- First gear of a small toy drive, on the motor's plain 1.0 mm steel shaft.
- The shaft stands 4.6 mm out from the motor's front; a boss takes up the first 1.0 mm. Round the boss, a wall of the gearbox reaches 1.2 mm out from the motor's front, with a 4.1 mm hole.
- It drives a nylon crown gear at 3 to 1. That gear has 24 teeth, between 4.7 and 5.5 mm from its own axis, which crosses the shaft's line 8.6 mm from the motor's front. Its teeth will be generated to suit this pinion.
- Measured from the shaft's axis, the crown's tooth tips stand at 1.35 mm and its root at 2.3 mm.
- 12,000 rpm both ways, 0.2 mN·m running, 0.7 mN·m stalled. Greased, indoors.
- 100,000 a year.

Three to one against 24 teeth means 8 teeth. Module 0.4 gives a pitch radius of 1.6 mm, which fits between the crown's tips and root.

A standard 8-tooth gear is badly undercut. Shifting the profile outward by 0.4 of the module reduces that and thickens the root. The tip radius becomes 2.14 mm and the root radius 1.2 mm, so about 0.15 mm stays free at both ends of the crown's teeth.

The load is small: 0.7 / 1.6 = 0.44 N at stall. Moulded acetal carries it and runs quietly against nylon.

The bore is 0.95 mm, a 0.05 mm press on the shaft, with 0.7 mm of material left under the teeth. At 3 mm long, the pinion covers the crown's whole tooth width and stays 0.6 mm off the motor's boss when flush with the shaft's end. The gearbox's wall is nearer: at 4.28 mm across, the pinion can't enter its hole, and 0.4 mm stays free between them.

The model, in build123d:

```python
"""Motor pinion. Z runs out along the shaft; z = 0 is the end toward the motor, 1.6 mm from the motor's front."""

import math
from build123d import *

AXLE_X = 27
WHEEL_D = 20
AXLE_Z = WHEEL_D / 2
MODULE = 0.4
PINION = 8
SPUR = 32
SHIFT = 0.4
CENTRES, SPUR_RISE, CROWN_RISE = MODULE * (PINION + SPUR) / 2, 25, 20
SPUR_AT = (AXLE_X - CENTRES * math.cos(math.radians(SPUR_RISE)), AXLE_Z + CENTRES * math.sin(math.radians(SPUR_RISE)))
CROWN_AT = (SPUR_AT[0] - CENTRES * math.cos(math.radians(CROWN_RISE)), SPUR_AT[1] + CENTRES * math.sin(math.radians(CROWN_RISE)))
PINION_BORE = 0.95
PINION_X = (CROWN_AT[0] - 7, CROWN_AT[0] - 4)


def polar(radius, angle):
    return radius * math.cos(math.radians(angle)), radius * math.sin(math.radians(angle))


def tooth_half(teeth, shift, r):
    """Half the angle that an involute tooth fills at this radius, in radians, without backlash."""
    pitch, angle = MODULE * teeth / 2, math.radians(20)
    roll = math.acos(min(pitch * math.cos(angle) / r, 1))
    return MODULE * (math.pi / 2 + 2 * shift * math.tan(angle)) / (2 * pitch) + math.tan(angle) - angle - math.tan(roll) + roll


def toothed(teeth, shift, addendum, dedendum, backlash):
    """An involute wheel's outline, a tooth on +X."""
    pitch = MODULE * teeth / 2
    base, root, tip = pitch * math.cos(math.radians(20)), pitch + MODULE * (shift - dedendum), pitch + MODULE * (shift + addendum)
    low = max(base, root + 0.05)
    flank = [(r, math.degrees(tooth_half(teeth, shift, r) - backlash / (2 * pitch))) for r in (low, (low + tip) / 2, tip)]
    edges = []
    for k in range(teeth):
        rise, fall = ([polar(r, 360 * k / teeth + way * a) for r, a in flank] for way in (-1, 1))
        feet = [polar(root, 360 * n / teeth + way * flank[0][1]) for n, way in ((k, -1), (k, 1), (k + 1, -1))]
        edges += [Edge.make_line(feet[0], rise[0]), Edge.make_three_point_arc(*rise), Edge.make_line(rise[2], fall[2]),
                  Edge.make_three_point_arc(*fall[::-1]), Edge.make_line(fall[0], feet[1]), Edge.make_line(feet[1], feet[2])]
    return Face(Wire(edges))


def pinion_teeth(z0, z1):
    return Solid.extrude(Pos(0, 0, z0) * toothed(PINION, SHIFT, 0.95, 1.4, 0), (0, 0, z1 - z0))


length = PINION_X[1] - PINION_X[0]
with BuildPart() as pinion:
    add(pinion_teeth(0, length))
    Cylinder(PINION_BORE / 2, 3 * length, mode=Mode.SUBTRACT)

result = pinion.part
```
